The middle body of a steering servo holds the motor, board and lower ends of the gear axes between a 40.3×20 mm cover at z=3 and a 40.5×20.2 mm top case at z=14.4, tied by four 2 mm screws on 36.2×16 mm. From mid-length, it locates on one line a 15×13 mm motor at x=-8.25 (face z=14, boss 4 mm, two M1.6 screws 11 mm apart), 1.5 mm gear pins at 0.6 and -7.95, and a 5 mm bearing bore at 11 (z=16.6 to 19.1, 215 N sideways) over a potentiometer (3 mm shaft, screws 13.6 mm apart). A 15.4 mm wheel (z=15 to 16.2) on the first pin meets the motor's pinion, whose top is at z=16.5; a gear with a 7 mm bore covers the second pin's foot up to z=19.2; the board lies at z=4.7, pressed up by foam pads on the cover, a flat lead leaves at x=20, O-rings of 0.5 mm cord seal both joints, and 20,000 a year see spray and 70 °C.

One piece should place all four axes, so that no joint adds error to the gear centres at this end. Glass-filled nylon, PA6-GF30, is stiff enough, and moulding forms the deck and everything on it in one shot.

The second pin stands almost over the motor's shaft. A 6 mm tower therefore bridges the pinion with a 1 mm roof, and is open on the side where the wheel meets it. The wheel lies in a well 0.4 mm deep, on a small thrust pad.

The bearing sits on a hollow post that lets the potentiometer's shaft through. At 215 N, 1.65 mm above the collar, it bends at about 35 MPa. A 9.4 mm collar, three ribs and a deck of 1.6 mm support it.

The deck's ends rise 1.2 mm as a rim with six crush ribs, which centre the top case without play. A groove 0.38 mm deep round the deck squeezes the upper O-ring by 24%. The cover's pads press the board up against ledges, stop ribs keep it from sliding toward the motor, and a notch in the end wall takes the lead's grommet. Walls have 0.6° of draft.

The part in CadQuery (millimetres):

```python
"""Middle case."""

import math
import cadquery as cq

CASE_L, CASE_W, CASE_R = 40.5, 20.2, 1
WALL, ROOF = 1, 1.2
DRAFT = 0.6
COVER_Z, SEAM_Z, DECK_Z = 3, 14.4, 15.2  # lower joint, upper joint, top of the gear deck
LIP_T = 0.9
LIP_PLAY = 0.05
RIM_H = 1.2  # the deck's round ends rise into the top case
CRUSH_D, CRUSH_GRIP, CRUSH_ANGLE = 0.8, 0.01, 75  # three crush ribs on each of them centre it without play
LEAD_IN = 0.3
ROOM_L, ROOM_W = CASE_L - 2 * WALL, CASE_W - 2 * WALL
TAPER = 2 * (SEAM_Z - COVER_Z) * math.tan(math.radians(DRAFT))  # by which the case narrows down to the cover
DECK_UNDER = DECK_Z - ROOF
SCREW_X, SCREW_Y = 36.2, 16  # pattern
SCREW_CLEAR = 2.25
GROOVE_W = 0.65
GROOVE_DEPTH = 0.38
# Gears: module, teeth, shift
MOTOR_PINION, WHEEL_1 = (0.3, 9, 0.4), (0.3, 50, -0.4)
PINION_2, WHEEL_3 = (0.3, 12, 0.4), (0.3, 45, -0.4)
PINION_3, OUTPUT_WHEEL = (0.4, 13, 0.5), (0.4, 39, -0.5)


def tip_d(gear):
    module, teeth, shift = gear
    return module * (teeth + 2 + 2 * shift)


def centres(pinion, wheel):
    module, teeth, _ = pinion
    return module * (teeth + wheel[1]) / 2


OUTPUT_X = 11
CENTRE_X = OUTPUT_X - centres(PINION_3, OUTPUT_WHEEL)
END_X = CENTRE_X - centres(PINION_2, WHEEL_3)
MOTOR_X = CENTRE_X - centres(MOTOR_PINION, WHEEL_1)
END_PLAY = 0.05
GEAR_GAP, CLEAR = 0.4, 0.3  # between wheels that overlap; between what turns and the case
WELL_DEPTH, THRUST_H = 0.4, 0.15  # gear 1 lies in a well in the deck, on a pad
WHEEL_1_W = 1.2
WHEEL_2_W = 1.2
OUTPUT_W = 2.5
WELL_Z = DECK_Z - WELL_DEPTH
WHEEL_1_Z = WELL_Z + THRUST_H + END_PLAY
WHEEL_2_Z = WHEEL_1_Z + WHEEL_1_W + GEAR_GAP
OUTPUT_Z = WHEEL_2_Z + WHEEL_2_W + GEAR_GAP
WHEEL_3_Z = OUTPUT_Z + OUTPUT_W + GEAR_GAP
PINION_2_Z = WHEEL_3_Z - GEAR_GAP
HAT_CROWN = 1.5
BEARING_SLIP = 0.006
MOTOR_PINION_H, MOTOR_PINION_Z = 1.7, WHEEL_1_Z - 0.2
EDGE = 0.1
PIN_D, PIN_GRIP = 1.5, 0.015
CENTRE_PIN_Z, END_PIN_Z = DECK_Z - 2.5, DECK_Z + 2.3
TOWER_D, TOWER_HEAD_D, TOWER_ROOF_Z = 6, 3.3, MOTOR_PINION_Z + MOTOR_PINION_H + CLEAR
TOWER_Z = PINION_2_Z - HAT_CROWN - END_PLAY
WINDOW_X = CENTRE_X - tip_d(WHEEL_1) / 2 - CLEAR  # from here on the tower is open for gear 1
LOWER_BORE, LOWER_WIDTH = 5, 2.5  # lower bearing
LOWER_Z = WHEEL_2_Z
COLLAR_D, COLLAR_Z, DECK_BACKING = 9.4, LOWER_Z - GEAR_GAP, 0.4  # foot of the lower bearing's post, and the thicker deck under it
MOTOR_D = 15
MOTOR_BOSS_D = 4
MOTOR_PILOT_D = MOTOR_BOSS_D + 0.04  # the hole in the deck that sets the first mesh
MOTOR_SCREWS = 11
MOTOR_THREAD = 1.6
POCKET_D = 15.2
POCKET_Z = 8
POCKET_WEB_X = 4
POT_H = 4.2
POT_Z = DECK_UNDER - 0.6
POT_BUSH_D = 4
POT_BUSH_H = 0.9
POT_SHAFT_D = 3
POT_EARS, POT_EAR_T, POT_POST_D, POT_PILOT = 13.6, 0.5, 3.4, 1.35
POST_Z = POT_Z - POT_H + POT_EAR_T
BOARD_T = 1
BOARD_Z = 4.7
BOARD_START_X = MOTOR_X + POCKET_WEB_X + ROOF + 0.15
BOARD_TOP = BOARD_Z + BOARD_T
LEDGE_X, LEDGE_ANGLE, LEDGE_PROUD = (0, 6.5), 42, 0.8
NOTCH_W = 5.6
NOTCH_Z = 4.9
FLANGE = 0.5
GROMMET_IN_X = 17.4


def level(z):
    return cq.Workplane("XY", origin=(0, 0, z))


def polar(radius, angle):
    return radius * math.cos(angle), radius * math.sin(angle)


def room(z, grown=0):
    """Round-ended outline of the room in the case at height z, grown on each side."""
    return level(z).slot2D(ROOM_L + 2 * grown, ROOM_W + 2 * grown)


def circles(z, diameter, *places):
    return level(z).pushPoints(places).circle(diameter / 2)


def rim(part, z, diameter):
    """The round edges of that diameter at height z."""
    return [e for e in part.edges("%CIRCLE").vals() if abs(e.Center().z - z) < 1e-4 and abs(2 * e.radius() - diameter) < 0.012]


SCREWS = [(sx * SCREW_X / 2, sy * SCREW_Y / 2) for sx in (-1, 1) for sy in (-1, 1)]
MOTOR_HOLES = [(MOTOR_X, side * MOTOR_SCREWS / 2) for side in (-1, 1)]
POT_POSTS = [(OUTPUT_X, side * POT_EARS / 2) for side in (-1, 1)]
OUTPUT = (OUTPUT_X, 0)
CRUSH_PLACES = [polar((ROOM_W - CRUSH_D) / 2 + CRUSH_GRIP, math.radians(k * CRUSH_ANGLE)) for k in (-1, 0, 1)]
CRUSH_RIBS = [(end * ((ROOM_L - ROOM_W) / 2 + x), end * y) for end in (-1, 1) for x, y in CRUSH_PLACES]

hollow = (
    room(COVER_Z, -TAPER / 2)
    .extrude(DECK_UNDER - COVER_Z, taper=DRAFT)
    .faces(">Z")
    .edges()
    .chamfer(ROOF)
)

# the deck, with a rim round each end; the sides stay open for gear 1
spigot = (
    room(SEAM_Z, -LIP_PLAY)
    .extrude(DECK_Z + RIM_H - SEAM_Z)
    .faces(">Z")
    .edges()
    .chamfer(LEAD_IN)
    .cut(room(DECK_Z, -LIP_PLAY - LIP_T).extrude(RIM_H))
    .cut(level(DECK_Z).rect(ROOM_L - ROOM_W - WALL, CASE_W).extrude(RIM_H))
)

seal_groove = (
    room(SEAM_Z, GROOVE_W - LIP_PLAY)
    .extrude(-GROOVE_DEPTH)
    .cut(room(SEAM_Z, -LIP_PLAY).extrude(-GROOVE_DEPTH))
)
crush_z = DECK_Z + RIM_H - 2 * LEAD_IN
case = (
    level(SEAM_Z)
    .placeSketch(cq.Sketch().rect(CASE_L, CASE_W).vertices().fillet(CASE_R))
    .extrude(COVER_Z - SEAM_Z, taper=DRAFT)
    .union(spigot)
    .cut(seal_groove)
    .union(circles(crush_z, CRUSH_D, *CRUSH_RIBS).extrude(SEAM_Z - GROOVE_DEPTH - crush_z))
    .union(circles(crush_z, CRUSH_D, *CRUSH_RIBS).extrude(LEAD_IN, taper=20))
    .cut(hollow)
)

# Under the deck: its backing, motor pocket, pin boss, potentiometer seat and posts, board ledges
backing = (
    room(DECK_UNDER)
    .extrude(-DECK_BACKING)
    .cut(
        level(DECK_UNDER)
        .moveTo(MOTOR_X + POCKET_WEB_X + ROOF / 2 - CASE_L / 2, 0)
        .rect(CASE_L, CASE_W)
        .extrude(-DECK_BACKING)
    )
    .cut(circles(DECK_UNDER, POCKET_D + ROOF, (MOTOR_X, 0)).extrude(-DECK_BACKING))
)
pocket_outline = (
    cq.Sketch()
    .circle(POCKET_D / 2 + ROOF)
    .push([(POCKET_WEB_X + ROOF / 2, 0)])
    .rect(ROOF, ROOM_W + WALL / 2)
    .reset()
    .push([(POCKET_WEB_X - MOTOR_D / 2, 0)])
    .rect(MOTOR_D, CASE_W, mode="s")
    .reset()
    .circle(POCKET_D / 2, mode="s")
    .clean()
)
pocket = (
    level(DECK_UNDER)
    .center(MOTOR_X, 0)
    .placeSketch(pocket_outline)
    .extrude(POCKET_Z - DECK_UNDER, taper=DRAFT)
)
pin_boss = circles(DECK_UNDER, PIN_D + ROOF, (CENTRE_X + ROOF / 4, 0)).extrude(CENTRE_PIN_Z - ROOF - DECK_UNDER)
board_stops = (  # ribs that stop the board lengthwise
    level(DECK_UNDER)
    .pushPoints([(BOARD_START_X - 0.1 - WALL / 2, side * (ROOM_W - WALL) / 2) for side in (-1, 1)])
    .rect(WALL, 1.5 * WALL)
    .extrude(BOARD_Z + 0.1 - DECK_UNDER, taper=DRAFT)
)
side_ledges = (
    level(DECK_UNDER)
    .pushPoints([(x, side * (ROOM_W - LEDGE_PROUD) / 2) for x in LEDGE_X for side in (-1, 1)])
    .rect(ROOF, LEDGE_PROUD + WALL / 2)
    .extrude(BOARD_TOP - DECK_UNDER, taper=DRAFT)
)
end_ledges = (
    level(DECK_UNDER)
    .center((ROOM_L - ROOM_W) / 2, 0)
    .polarArray((ROOM_W - LEDGE_PROUD) / 2, -LEDGE_ANGLE, 2 * LEDGE_ANGLE, 2)
    .rect(LEDGE_PROUD + WALL / 2, ROOF)
    .extrude(BOARD_TOP - DECK_UNDER, taper=DRAFT)
)
pot_seat = circles(DECK_UNDER, COLLAR_D, OUTPUT).extrude(POT_Z - DECK_UNDER)
post_outline = (
    cq.Sketch()
    .push(POT_POSTS)
    .circle(POT_POST_D / 2)
    .reset()
    .push([(x, math.copysign((ROOM_W + POT_EARS + WALL / 2) / 4, y)) for x, y in POT_POSTS])
    .rect(POT_POST_D - WALL, (ROOM_W - POT_EARS + WALL / 2) / 2)
    .reset()
    .clean()
)
pot_posts = level(DECK_UNDER).placeSketch(post_outline).extrude(POST_Z - DECK_UNDER, taper=DRAFT)
case = (
    case.union(backing)
    .union(pocket)
    .union(pin_boss)
    .union(board_stops)
    .union(side_ledges)
    .union(end_ledges)
    .union(pot_seat)
    .union(pot_posts)
)

# On the deck: gear 1's well and thrust pad; the tower over the motor pinion, open toward gear 1; post of the lower bearing
tower_h = TOWER_ROOF_Z + WALL - DECK_Z
tower = (
    circles(DECK_Z, TOWER_D, (MOTOR_X, 0))
    .extrude(tower_h)
    .cut(level(DECK_Z).moveTo(WINDOW_X + TOWER_D / 2, 0).rect(TOWER_D, TOWER_D).extrude(tower_h))
)
post = (
    circles(WELL_Z, LOWER_BORE - BEARING_SLIP, OUTPUT)
    .extrude(LOWER_Z + LOWER_WIDTH - EDGE - WELL_Z)
    .faces(">Z")
    .edges()
    .chamfer(0.2)
)
case = (
    case.cut(circles(DECK_Z, tip_d(WHEEL_1) + 2 * CLEAR, (CENTRE_X, 0)).extrude(-WELL_DEPTH))
    .union(circles(WELL_Z, PIN_D + 2 * WALL, (CENTRE_X, 0)).extrude(THRUST_H))
    .union(tower)
    .union(circles(TOWER_ROOF_Z, TOWER_HEAD_D, (END_X, 0)).extrude(TOWER_Z - TOWER_ROOF_Z))
    .union(post)
)
for diameter, top in ((COLLAR_D, COLLAR_Z), (LOWER_BORE + 0.8, LOWER_Z - END_PLAY)):  # its collar and the inner ring's shoulder, cut back to let gear 1 pass
    case = case.union(
        circles(WELL_Z, diameter, OUTPUT)
        .extrude(top - WELL_Z)
        .cut(
            level(WELL_Z)
            .moveTo(OUTPUT_X - LOWER_BORE / 2 + 1.5 * EDGE - COLLAR_D / 2, 0)
            .rect(COLLAR_D, COLLAR_D)
            .extrude(top - WELL_Z)
        )
    )
# three ribs from the collar to the rim
rib_l = (ROOM_L - LIP_T) / 2 - OUTPUT_X
case = case.union(
    level(DECK_Z).moveTo(OUTPUT_X, 0).rect(ROOF, ROOM_W - LIP_T).extrude(COLLAR_Z - DECK_Z)
).union(
    level(DECK_Z).moveTo(OUTPUT_X + rib_l / 2, 0).rect(rib_l, ROOF).extrude(COLLAR_Z - DECK_Z)
)

# Holes
case = (
    case.cut(circles(DECK_UNDER, MOTOR_PILOT_D, (MOTOR_X, 0)).extrude(TOWER_ROOF_Z - DECK_UNDER))
    .cut(circles(DECK_UNDER, MOTOR_THREAD + 0.2, *MOTOR_HOLES).extrude(ROOF))
    .cut(circles(CENTRE_PIN_Z, PIN_D - PIN_GRIP, (CENTRE_X, 0)).extrude(WHEEL_1_Z - CENTRE_PIN_Z))
    .cut(circles(END_PIN_Z, PIN_D - PIN_GRIP, (END_X, 0)).extrude(TOWER_Z - END_PIN_Z))
    .cut(circles(POT_Z, POT_SHAFT_D + 0.2, OUTPUT).extrude(TOWER_Z - POT_Z))
    .cut(circles(POT_Z, POT_BUSH_D + 0.1, OUTPUT).extrude(POT_BUSH_H + EDGE))
    .cut(circles(POST_Z, POT_PILOT, *POT_POSTS).extrude(DECK_UNDER + ROOF / 4 - POST_Z))
    .cut(circles(COVER_Z, SCREW_CLEAR + TAPER / 2, *SCREWS).extrude(SEAM_Z - COVER_Z, taper=DRAFT))
)
case = case.newObject(
    rim(case, DECK_UNDER, MOTOR_PILOT_D) + rim(case, POT_Z, POT_BUSH_D + 0.1)
).chamfer(LEAD_IN)
case = case.newObject(
    rim(case, WHEEL_1_Z - END_PLAY, PIN_D - PIN_GRIP) + rim(case, TOWER_Z, PIN_D - PIN_GRIP) + rim(case, POST_Z, POT_PILOT)
).chamfer(0.15)

# notch for the grommet
notch = (
    cq.Sketch()
    .push([(0, (COVER_Z + NOTCH_Z) / 2)])
    .trapezoid(NOTCH_W, NOTCH_Z - COVER_Z, 88)
    .reset()
    .vertices(">Y")
    .fillet(FLANGE)
)
case = case.cut(
    cq.Workplane("YZ", origin=(GROMMET_IN_X, 0, 0)).placeSketch(notch).extrude(CASE_L / 2 - GROMMET_IN_X)
)

result = case
```
